- Front half of a toy robot's chest. During assembly it lies face down and everything is laid into it.
- Datum: middle of the shoulder axis; x across, y rearward, z up, in mm. The rear half meets it at y 0; its four wells for 2.3 mm tapping screws end at y -6, at x ±27, z 7.6 and x ±26, z -42.
- Arms: hollow pivots 15 across on the axis, with 18 mm flanges inside x ±36.2. The arms' inner faces start at x ±40.4 on the axis, and at ±39.5 at z -19.
- Forced forward, an arm must stop at 35 degrees: its lug arrives flat at y -13, z -8 to -14.8, x 31.65 to 34.55, with 375 N.
- A rocking sleeve, 5.6 across, needs support at x ±15.
- Neck: groove 21.4 across, z 16.8 to 18.7. Waist: groove 37.4 across, z -59 to -56.9, with 5.8 N m from a push on the head. Both have 2.4 mm keys.
- Circuit board: 46 × 30, front face y -16, centre z -24, screws at x ±17.5.
- Chest panel: a U 1.4 thick, sunk in the front, its round end 14.2 in radius about z -37, its top at z -0.7. Its 1.8 mm pegs, at x ±12, z -4.5 and x 0, z -46, are melted over inside.
- Trim band: 2.1 wide, glued on a raised bead round the panel, with 1.3 mm pegs at x 0, z -54.8; x ±19.1, z -24; and x ±22, z 6.
- 100,000 needed yearly.

Parting the chest through the shoulder axis makes every bearing a half bore. Pivots, sleeve, neck and waist are laid in and trapped when the back goes on, so none needs a fastener of its own here.

The shell is ABS, injection moulded, with a 1.8 mm wall. The arm's 375 N would bend a plain wall, so three ribs a side meet the lug end on. Each is 1.2 mm thick at its tip: 375 / (3 × 1.2 × 2.9) = 36 MPa, under ABS's yield of about 42 but close, so it needs a test.

Pads thicken the side walls round the pivots, whose holes are 15.3 mm across. The neck's and waist's holes have notches for their keys. A lip 1.2 mm high lines up the rear half, and four bosses take its screws. All bosses and ribs point rearward, along the mould's pull.

The part in CadQuery (millimetres):

```python
"""Torso front."""

import math
import cadquery as cq

DRAFT = 0.7
WALL = 1.8
RIB = 1.1
LIP = 1.2  # height of the lip between two shells
FIT = 0.1  # play a side between mouldings
PILOT_D = 1.8
BOSS_D = 4.8
PEG_D = 1.8
NECK_D, NECK_GROOVE_D, NECK_COLLAR_D = 24.0, 21.4, 32.0
KEY_W = 2.4  # keys in the grooves of neck and waist
TORSO_TOP, TORSO_STEP, TORSO_BOTTOM, NECK_COLLAR_Z = 16.0, -1.0, -59.0, 18.5
SHOULDER_X = 40.0  # the back mirrors the front
YOKE_ROWS = [(z, -SHOULDER_X, SHOULDER_X, 26.0, 4.0) for z in (TORSO_STEP, 8.0, TORSO_TOP)]
YOKE_TOP = (8.0, 8.0, 8.0, 7.0, 4.0)  # rounded end: its height, its run at x0, at x1 and in depth, its fullness
TRUNK_ROWS = [(TORSO_BOTTOM, -36.0, 36.0, 24.0, 3.6), (-30.0, -37.6, 37.6, 24.6, 3.9), (4.0, -39.0, 39.0, 24.9, 4.0)]
TRUNK_BOTTOM = (23.0, 16.0, 16.0, 2.2, 2.0)
BIB_Y, BIB_BULGE_Z, BIB_BULGE_R, BIB_EDGE_R = 27.0, -8.0, 430.0, 4.0
BIB_R, BIB_Z, BIB_FLARE = 20.0, -37.0, 5.5
BEAD_W = 4.4
BEAD_H = 0.8
PANEL_R, PANEL_TOP, PANEL_T = 14.2, -0.7, 1.4
NOTCH_W, NOTCH_Z, NOTCH_Y = 15.0, 12.6, -24.2
PANEL_PEGS = [(-12.0, -4.5), (12.0, -4.5), (0.0, -46.0)]
TRIM_PEG_D, TRIM_PEGS_Z = 1.3, (6.0, -24.0)
TORSO_SCREWS, TORSO_SCREW_Y = [(side * x, z) for x, z in ((27.0, 7.6), (26.0, -42.0)) for side in (-1, 1)], -6.0
TORSO_PILOTS_Y = (-20.8, -20.8, -18.5, -18.5)  # cored down to the wall
SADDLE_X = 15.0
SLEEVE_JOURNAL_D = 5.6
SOUND_BOARD, SOUND_BOARD_AT, SOUND_SCREW_X = (46.0, 30.0, 1.0), (0.0, -15.0, -24.0), 17.5
WAIST_GROOVE_D = 37.4
TRUNNION_D = 15.0
TRUNNION_FLANGE_D = 18.0
SOCKET_X = 36.4
STOP_Y = 13.0
STOP_RIBS_Z = (-9.0, -11.4, -13.8)
LUG_X = (31.6, 34.6)


def sin(angle):
    return math.sin(math.radians(angle))


def cos(angle):
    return math.cos(math.radians(angle))


def tan(angle):
    return math.tan(math.radians(angle))


def running(steps):
    """The distance run after each step, from 0."""
    run = [0.0]
    for step in steps:
        run.append(run[-1] + step)
    return run


def last_before(run, s):
    """The index of the last distance that is not beyond s."""
    return sum(r <= s for r in run) - 1


def pin(d, tip, root, draft=DRAFT):
    """A boss or a cored hole: d across at its tip, wider toward its root."""
    tip = cq.Vector(tip)
    way = cq.Vector(root) - tip
    if not draft:
        return cq.Workplane(obj=cq.Solid.makeCylinder(d / 2, way.Length, tip, way))
    return cq.Workplane(obj=cq.Solid.makeCone(d / 2, d / 2 + way.Length * tan(draft), way.Length, tip, way))


def faceted(rings):
    """A solid of flat faces through rings of corners."""
    sides = [(a[k - 1], a[k], b[k], b[k - 1]) for a, b in zip(rings, rings[1:]) for k in range(len(a))]
    faces = [cq.Face.makeFromWires(cq.Wire.makePolygon(corners, close=True)) for corners in (rings[0], *sides, rings[-1])]
    return cq.Workplane(obj=cq.Solid.makeSolid(cq.Shell.makeShell(faces)))


def block(x, y, z, along=None, draft=DRAFT):
    """A rib, pad or pocket between pairs of coordinates. The pair of the axis named runs from tip to root."""
    k = "xyz".index(along or "z")
    w, u, v = ((x, y, z)[(k + i) % 3] for i in range(3))
    frame = cq.Plane.named(("YZ", "ZX", "XY")[k])
    rings = []
    for at, g in ((w[0], 0), (w[1], abs(w[1] - w[0]) * tan(draft) * bool(along))):
        u0, u1, v0, v1 = min(u) - g, max(u) + g, min(v) - g, max(v) + g
        rings.append([frame.toWorldCoords((a, b, at)) for a, b in ((u0, v0), (u1, v0), (u1, v1), (u0, v1))])
    return faceted(rings)


def turned(profile, origin=(0, 0, 0), way=(0, 0, 1)):
    """A solid of revolution about the line from origin along way, from corners (r, z)."""
    solid = cq.Workplane("XZ").polyline(profile).close().revolve(360, (0, 0, 0), (0, 1, 0)).val()
    return cq.Workplane(obj=solid.moved(cq.Location(cq.Plane(origin=origin, normal=way))))


def past(y, way):
    """Everything beyond y, toward the back (1) or the front (-1)."""
    return block((-150, 150), (y, y + way * 150), (-150, 150))


def pilot(mouth, bottom):
    """The hole for a tapping screw, with its lead-in."""
    way = cq.Vector(bottom) - cq.Vector(mouth)
    depth = way.Length
    profile = [(0, -0.01), (PILOT_D / 2 + 0.3, -0.01), (PILOT_D / 2 + 0.02, 0.3), (PILOT_D / 2 + 0.02 - depth * tan(0.52), depth), (0, depth)]
    return turned(profile, mouth, way)


def half_bearing(d, x0, x1):
    """A front shell's half of a bore along x, flared at the parting as a lead-in."""
    depth = 0.9
    half = math.sqrt(d * d / 4 - depth**2) - 0.05
    return [pin(d, (x0, 0, 0), (x1, 0, 0), 0), block((x0, x1), (-depth, 0.01), (-half, half), "y", draft=30)]


def half_section(z, x0, x1, depth, fullness, tilt):
    """The front half of a level section, with draft; it runs on a little past the parting."""
    middle, half, lean, count = (x0 + x1) / 2, (x1 - x0) / 2, depth * tan(1.5), 16
    turns = [k * 0.45 for k in range(401)]
    rise = [abs(sin(t)) ** (2 / fullness) if 0 < t < 179.9 else 0 for t in turns]
    fine = [cq.Vector(middle + (half - lean * r) * math.copysign(abs(cos(t)) ** (2 / fullness), cos(t)), -depth * r, 0) for t, r in zip(turns, rise)]
    run = running((b - a).Length for a, b in zip(fine, fine[1:]))
    step = run[-1] / count
    spots = [(last_before(run, k * step), k * step) for k in range(1, count)]
    inner = [fine[i] + (fine[i + 1] - fine[i]) * ((s - run[i]) / (run[i + 1] - run[i])) for i, s in spots]
    on = [cq.Vector(side * tan(2.5), 1, 0).normalized() * step for side in (1, -1)]
    points = [cq.Vector(p.x, p.y, z + p.y * tilt) for p in (fine[0] + on[0], fine[0], *inner, fine[-1], fine[-1] + on[1])]
    curve = cq.Edge.makeSpline(points, parameters=[float(k) for k in range(count + 3)])
    return cq.Wire.assembleEdges([curve, cq.Edge.makeLine(points[-1], points[0])])


def pillow(rows, inset, bottom=None, top=None, tilts=(-DRAFT, 2.0), count=20):
    """The front half of a smooth body through three rows, its ends rounded; inset gives the room inside it."""
    levels = [r[0] for r in rows]
    z0, z1 = levels[0] + inset, levels[2] - inset
    fine = []
    for k in range(601):
        z = z0 + (z1 - z0) * (1 - cos(k * 0.3)) / 2
        weights = [math.prod((z - b) / (a - b) for b in levels if b != a) for a in levels]
        x0, x1, depth, fullness = (sum(w * r[i] for w, r in zip(weights, rows)) for i in range(1, 5))
        x0, x1, depth = x0 + inset, x1 - inset, depth - inset
        for end, gone in ((bottom, z - z0), (top, z1 - z)):
            if end and gone < end[0] - inset:
                f = 1 - math.sqrt(1 - (0.992 * (1 - gone / (end[0] - inset))) ** 2)
                x0, x1, depth = x0 + f * (end[1] - inset), x1 - f * (end[2] - inset), depth - f * (end[3] - inset)
                fullness += (end[4] - fullness) * min(f / 0.87, 1)
        fine.append((z, x0, x1, depth, fullness, tan(tilts[0] + (tilts[1] - tilts[0]) * (z - z0) / (z1 - z0))))
    run = running(math.hypot(b[0] - a[0], max(abs(v - u) for u, v in zip(a[1:4], b[1:4]))) for a, b in zip(fine, fine[1:]))
    picks = [min(last_before(run, run[-1] * k / count), 600) for k in range(count)] + [600]
    return cq.Workplane(obj=cq.Solid.makeLoft([half_section(*fine[i]) for i in picks]))


def keyed_hole(d, z0, z1):
    """The hole in two shells for a groove of diameter d, with notches for its keys."""
    return [pin(d + 2 * FIT, (0, 0, z0), (0, 0, z1), 0), block((-d / 2 - 1.3, d / 2 + 1.3), (-KEY_W / 2 - FIT, KEY_W / 2 + FIT), (z0, z1))]


def shield(r, top, front_r=None, y0=-30.0, y1=3.0):
    """The U of the chest, r at its round end and flaring up to top, drawn along y; front_r is its size at y0."""
    ends = []
    for y, size in ((y0, front_r or r), (y1, r)):
        foot_x, foot_z = size * cos(BIB_FLARE), BIB_Z - size * sin(BIB_FLARE)
        z = top + size - r
        head_x = foot_x + (z - foot_z) * tan(BIB_FLARE)
        ends.append(
            cq.Workplane("XZ", origin=(0, y, 0))
            .moveTo(-foot_x, foot_z)
            .threePointArc((0, BIB_Z - size), (foot_x, foot_z))
            .lineTo(head_x, z)
            .lineTo(-head_x, z)
            .close()
            .val()
        )
    return cq.Workplane(obj=cq.Solid.makeLoft(ends, True))


def outer_shield(r, top=25.0):
    return shield(r + 0.35, top, r)


def inner_shield(r, top=25.0):
    return shield(r - 0.35, top, r)


def chest(proud):
    """The chest's side view, drawn across: a long arc in front that rounds over into the shoulders."""
    top = TORSO_TOP + 0.3 + proud
    side = (
        cq.Sketch()
        .polygon([(-40, -65), (4, -65), (4, top + 4 * tan(2)), (-40, top - 40 * tan(2)), (-40, -65)])
        .push([(BIB_BULGE_R - BIB_Y, BIB_BULGE_Z)])
        .circle(BIB_BULGE_R + proud, mode="i")
        .reset()
        .vertices("<X")
        .fillet(max(BIB_EDGE_R + proud, 0.5))
        .reset()
    )
    return cq.Workplane("YZ").placeSketch(side).extrude(32, both=True)


def torso_skin(inset):
    """The front half of trunk, yoke, bib and neck collar, running a little past the parting."""
    r, z = NECK_COLLAR_D / 2 - inset, NECK_COLLAR_Z - inset
    skin = (
        pillow(TRUNK_ROWS, inset, bottom=TRUNK_BOTTOM, tilts=(-DRAFT, 0), count=26)
        .union(pillow(YOKE_ROWS, inset, top=YOKE_TOP, count=12))
        .union(outer_shield(BIB_R - inset).intersect(chest(-inset if inset else BEAD_H)))
    )
    if not inset:
        skin = skin.cut(inner_shield(BIB_R - BEAD_W).cut(chest(0)))
    return skin.union(turned([(0, 10), (r, 10), (r, z), (NECK_D / 2 - 2, z + 0.15), (0, z + 0.15)])).intersect(past(2, -1))


def shoulder_sockets():
    """A pad in each side wall for the arm's trunnion, and its hole."""
    pads, holes = [], []
    for side in (-1, 1):
        profile = [(0, SOCKET_X), (6, SOCKET_X), (8.8, SOCKET_X + 0.12), (8.8, SHOULDER_X + 0.05), (6, SHOULDER_X + 0.2), (0, SHOULDER_X + 0.2)]
        pads.append(turned(profile, way=(side, 0, 0)))
        holes += half_bearing(TRUNNION_D + 0.3, side * 30, side * 45)
    return pads, holes


room = torso_skin(WALL)
rib_room = torso_skin(0.5)  # ribs and bosses end inside the wall


def torso_half():
    """What both shells share, as the front one: wall, shoulder sockets, shaft saddles and arm stops."""
    pads, holes = shoulder_sockets()
    ribs = []
    for side in (-1, 1):
        ribs.append(block((side * SADDLE_X - RIB / 2, side * SADDLE_X + RIB / 2), (0, -30), (-5.6, 20), "y", draft=0.55))
        ribs.append(block((side * (SOCKET_X + 0.1), side * 41), (0, -30), (-TRUNNION_FLANGE_D / 2 - 0.6, TRUNNION_FLANGE_D / 2 + 0.6), "y", draft=0.55))
        ribs += [block((side * (LUG_X[0] - 0.3), side * 41), (-STOP_Y, -30), (z - 0.6, z + 0.6), "y") for z in STOP_RIBS_Z]  # the lug pushes them end on
    half = torso_skin(0).intersect(past(0, -1)).cut(room)
    for rib in ribs:
        half = half.union(rib.intersect(rib_room))
    for side, pad in zip((-1, 1), pads):
        half = half.union(pad.intersect(block((side * (SOCKET_X + 1.2), side * 45), (-20, 0), (-20, 20))))
    holes += half_bearing(SLEEVE_JOURNAL_D + 2 * FIT, -20, 20)
    holes += keyed_hole(NECK_GROOVE_D, NECK_COLLAR_Z - WALL - 0.5, NECK_COLLAR_Z + 1)
    holes += keyed_hole(WAIST_GROOVE_D, TORSO_BOTTOM - 1, TORSO_BOTTOM + WALL + 0.6)
    for hole in holes:
        half = half.cut(hole)
    return half


def lip_runs(grow, y):
    """Where the lip runs: down both flanks, and over both shoulders."""
    runs = []
    for side in (-1, 1):
        runs.append(block((side * (24 - grow), side * 45), y, (TORSO_BOTTOM - 1, -11 + grow)))
        runs.append(block((side * (27 - grow), side * 45), y, (10 - grow, TORSO_TOP + 1)))
    return runs


def panel_recess():
    return inner_shield(PANEL_R + FIT + 0.1, PANEL_TOP - 0.15).cut(chest(-PANEL_T))


def throat_notch():
    """The notch below the neck, 3 degrees wider a side toward the front."""
    half, slope, depth = NOTCH_W / 2, 3.2 / 5, 6

    def outline(g):
        low = half - slope * g + g * math.hypot(1, slope)
        high = half + 3.2 + slope * g + g * math.hypot(1, slope)
        return [(-low, -g), (low, -g), (high, 5 + g), (-high, 5 + g)]

    return (
        cq.Workplane("XZ", origin=(0, NOTCH_Y, NOTCH_Z))
        .polyline(outline(0))
        .close()
        .workplane(offset=depth)
        .polyline(outline(depth * tan(3)))
        .close()
        .loft(ruled=True)
    )


TRIM_R = BIB_R - BEAD_W / 2
TRIM_PEGS = [(0, BIB_Z - TRIM_R)] + [(side * (TRIM_R / cos(BIB_FLARE) + (z - BIB_Z) * tan(BIB_FLARE)), z) for z in TRIM_PEGS_Z for side in (-1, 1)]
SOUND_SCREWS = [(side * SOUND_SCREW_X, SOUND_BOARD_AT[2]) for side in (-1, 1)]
PANEL_BACK = PANEL_T + 1.5

board_y = SOUND_BOARD_AT[1] - SOUND_BOARD[2]
shell = torso_half()
lip_skin = torso_skin(WALL / 2)
for run in lip_runs(0, (0, LIP)):
    shell = shell.union(lip_skin.intersect(run).cut(room))
shell = shell.union(inner_shield(PANEL_R + 1.8, PANEL_TOP + 1.4).intersect(chest(-1)).cut(chest(-PANEL_BACK)))  # floor behind the panel
shell = shell.union(block((-NOTCH_W / 2 - 3, NOTCH_W / 2 + 3), (NOTCH_Y + 1.6, -30), (NOTCH_Z - 1.6, 20), "y").intersect(chest(-0.6)))
for x, z in TORSO_SCREWS:
    shell = shell.union(pin(BOSS_D, (x, TORSO_SCREW_Y, z), (x, -30, z)).intersect(rib_room))
for x, z in SOUND_SCREWS:
    shell = shell.union(pin(BOSS_D, (x, board_y, z), (x, -30, z)).intersect(chest(-1.6)))
shell = shell.cut(panel_recess()).cut(throat_notch())
for (x, z), floor in zip(TORSO_SCREWS, TORSO_PILOTS_Y):
    shell = shell.cut(pilot((x, TORSO_SCREW_Y, z), (x, floor, z)))
for x, z in SOUND_SCREWS:
    shell = shell.cut(pilot((x, board_y, z), (x, -23.6, z)))
for x, z in PANEL_PEGS:
    shell = shell.cut(pin(PEG_D + 0.15, (x, -21, z), (x, -30, z), 0))
for x, z in TRIM_PEGS:
    shell = shell.cut(pin(TRIM_PEG_D + 0.1, (x, -10, z), (x, -30, z), 0).cut(chest(BEAD_H - 1.7)))

result = shell
```
